- One half of a two-part block that clamps the rear vacuum joint of a plasma cleaner head and carries its finger guard and electronics box.
- Datum: the chamber's horizontal axis. The halves part on the vertical plane through it.
- Joint: two 55 mm KF40 flanges with 15° backs and 44 mm necks. Over the rims they measure 9.9 mm shut and 11 mm on a free O-ring. Pairs 0.25 mm thin must still shut.
- Other half: stops 0.6 mm short of the parting plane. It has M4 threads, 12.5 mm deep, 32.5 mm above and below the axis.
- Guard, on the front face: M3 screws 17 mm out, 32.5 mm up and down, reaching 3.8 mm in.
- Box, on the rear face: M3 screws 30 mm out, 15 mm up and down.
- The block returns up to 1.2 A peak of RF from flanges to box.
- Limits: 45 mm below the axis, 100 g, 70 °C.
- 300 a year.

The half must wedge two flanges together and give guard and box a flat, conducting seat. It is milled from 6061 and left bare for the RF. Its 22 cm³ weigh about 60 g; steel would weigh 175 g.

- **Thickness, 15 mm.** The 15° groove is 12 mm wide at the 47 mm bore. That leaves 1.5 mm lips, which grow to 3.1 mm at the root.
- **Flanks end 12 mm from the parting plane.** Carried on to the split, they would meet flanges on a free O-ring with the halves still some 20 mm from closed, where the screws can't catch yet.
- **Counterbores, 15 mm deep.** An M4 x 35 screw then reaches 11.4 mm into the other half, with 1.1 mm left to close. That gives 1.1 × tan 15° = 0.29 mm of take-up for thin flanges.
- **Guard threads, 4.6 mm deep.** They stop 0.75 mm short of the clamp screws' holes.

The model, in build123d:

```python
"""Block front."""

from math import radians, tan
from build123d import *

UP = (Align.CENTER, Align.CENTER, Align.MIN)
M3 = 3
M4_CLEAR = 4.3
KF40 = (55, 41.2, 44, 37)
KF_RIM = 3
KF_WEB = 3.9
KF_SLOPE = tan(radians(15))
BLOCK, BLOCK_T, BLOCK_CORNER, BLOCK_EDGE = 76, 15, 1.2, 0.3
BLOCK_GAP = 1.2
BLOCK_BORE, GROOVE_ROOT = 47, 59  # KF40 clamp groove
MOUTH_W, MOUTH_H, MOUTH_R = 56, 12, 6.5
BOLT_OFFSET = 32.5
COUNTERBORE_D = 8
COUNTERBORE_DEPTH = 15
GUARD_SCREW, GUARD_THREAD = (17, 32.5), 4.6  # across and up from the axis
BOX_SCREW = (30, 15)  # across and up from the axis


def groove_half(flange_d, r):
    """Half the width of a KF clamp's groove at radius r."""
    return KF_WEB / 2 + KF_RIM + KF_SLOPE * (flange_d / 2 - r)


def turned(*outline):
    """A half section (r, z), revolved about Z."""
    with BuildPart() as part:
        with BuildSketch(Plane.XZ):
            Polygon(*outline, align=None)
        revolve(axis=Axis.Z)
    return part.part


def block_half():
    """Half of the KF40 clamp block, on the +y side of the split; the guard sits on z = 0.
    The chamber's horizontal axis is Z here, and x points up."""
    with BuildPart() as half:
        with BuildSketch() as outline:
            with Locations((0, BLOCK_GAP / 2)):
                Rectangle(BLOCK, (BLOCK - BLOCK_GAP) / 2, align=(Align.CENTER, Align.MIN))
            chamfer(outline.vertices().group_by(Axis.Y)[-1], BLOCK_CORNER)
        extrude(amount=BLOCK_T)
        chamfer(half.edges().filter_by(Plane.XY), BLOCK_EDGE)
        Hole(BLOCK_BORE / 2)
        with BuildSketch():
            RectangleRounded(MOUTH_W, 2 * MOUTH_H, MOUTH_R)
        extrude(amount=BLOCK_T, mode=Mode.SUBTRACT)
        flank = [(d / 2, groove_half(KF40[0], d / 2)) for d in (KF40[2], GROOVE_ROOT)]
        with Locations((0, 0, BLOCK_T / 2)):
            add(turned(*flank, *[(r, -z) for r, z in reversed(flank)]), mode=Mode.SUBTRACT)
        with Locations(*[(side * GUARD_SCREW[1], GUARD_SCREW[0]) for side in (1, -1)]):
            Cylinder(M3 / 2, GUARD_THREAD, align=UP, mode=Mode.SUBTRACT)
        with Locations(*[(side * BOX_SCREW[1], BOX_SCREW[0]) for side in (1, -1)]):
            Hole(M3 / 2)
    return half.part


with BuildPart() as half:
    add(block_half())
    with Locations(*[Location((side * BOLT_OFFSET, BLOCK / 2, BLOCK_T / 2), (-90, 0, 0)) for side in (1, -1)]):
        CounterBoreHole(M4_CLEAR / 2, COUNTERBORE_D / 2, COUNTERBORE_DEPTH)

result = half.part
```
